- The fixed exciter field of a brushless alternator has eight laminated poles, each with a coil wound round it. This part lies on a pole's end face and leads the wire round the end.
- Radii are from the shaft line, widths from the pole's centre line.
- The pole is 26 mm wide, with square, sharp lamination edges. A 0.5 mm insulating liner covers each flank.
- The coil fills the radii from 84 to 99 mm. The pole's shoe starts at 83 mm and goes inward; the yoke starts at 103 mm.
- The coil carries at most 2.5 A from a 48 V supply. The part must insulate it from the core.
- Winding tension presses the part onto the pole. Varnish then bonds it to the coil.
- Warm, dusty cooling air passes by.
- Two a pole, 16 a set, 4,800 a year.

Wire drawn over a sharp lamination edge would cut its enamel, so each pole end gets a rounded insulating block. Pultruded GRP insulates, and it comes as bar with the rounded section already formed. The only operation left is a saw cut, which suits 4,800 a year.

The section is 27 x 4 mm. The width equals the 26 mm pole plus its two 0.5 mm liners, so the wire runs from liner to block without a step. The edges have a radius of 1.5 mm, which fits into the 4 mm thickness and leaves 1 mm flat between them. A thicker block would only lengthen every turn of the coil.

The cut length is 17 mm, from radius 83 to 100 mm. The coil is 15 mm high, so the block stands 1 mm past it at each end and no turn slips off onto the steel. A heat run still has to confirm the resin at the winding's temperature.

CAD program (build123d, mm):

```python
"""Exciter former."""

from functools import cache
from math import acos, sin, tan
from build123d import *

POLE_LINER_T = 0.5
EXCITER_POLE = 26
EXCITER_COIL_R = (83, 100)
EXCITER_FORMER = 4
ADD = Mode.ADD
X, Y, Z = Vector(1, 0, 0), Vector(0, 1, 0), Vector(0, 0, 1)


def across(axis, at):
    return {"X": Plane.YZ.offset(at), "Y": Plane.XZ.offset(-at), "Z": Plane.XY.offset(at)}[axis]


def way_of(axis):
    return {"X": X, "Y": Y, "Z": Z}[axis]


def rounded_edges(points, radii, closed):
    """Straights and tangent arcs through the corners."""
    points, count, corners = [Vector(p) for p in points], len(points), []
    for k, (p, r) in enumerate(zip(points, radii)):
        if not r or not closed and k in (0, count - 1):
            corners.append((p, None, p))
            continue
        a, b = (points[k - 1] - p).normalized(), (points[(k + 1) % count] - p).normalized()
        half = acos(a.dot(b)) / 2
        corners.append((p + a * (r / tan(half)), p + (a + b).normalized() * (r / sin(half) - r), p + b * (r / tan(half))))
    edges = []
    for k, (start, middle, end) in enumerate(corners):
        if middle is not None:
            edges.append(Edge.make_three_point_arc(start, middle, end))
        if closed or k < count - 1:
            straight = corners[(k + 1) % count][0] - end
            assert straight.dot(points[(k + 1) % count] - points[k]) > -1e-4, f"no room for the bend after {points[k]}"
            if straight.length > 1e-6:
                edges.append(Edge.make_line(end, end + straight))
    return edges


def outline(*corners):
    """A face through corners (u, v) or (u, v, radius)."""
    face = Face(Wire(rounded_edges([c[:2] for c in corners], [c[2] if len(c) > 2 else 0 for c in corners], True)))
    return face if face.normal_at().Z > 0 else -face


def rect(u0, u1, v0, v1, r=0):
    return outline((u0, v0, r), (u1, v0, r), (u1, v1, r), (u0, v1, r))


def centred(at, width, height, r=0):
    return rect(at[0] - width / 2, at[0] + width / 2, at[1] - height / 2, at[1] + height / 2, r)


def prism(axis, start, end, sections, mode=ADD, draft=0):
    """Extrudes sections along an axis; with draft they narrow towards the end."""
    sections = sections if isinstance(sections, list) else sections.faces()
    sketch = [across(axis, start) * s for s in sections]
    way = way_of(axis) * (1 if end > start else -1)
    extrude([s if s.normal_at().dot(way) > 0 else -s for s in sketch], abs(end - start), way, taper=draft, mode=mode)


@cache
def make_exciter_former():
    with BuildPart() as part:
        prism("Z", *EXCITER_COIL_R, centred((0, 0), EXCITER_FORMER, EXCITER_POLE + 2 * POLE_LINER_T, 1.5))
    return part.part


result = make_exciter_former()
```
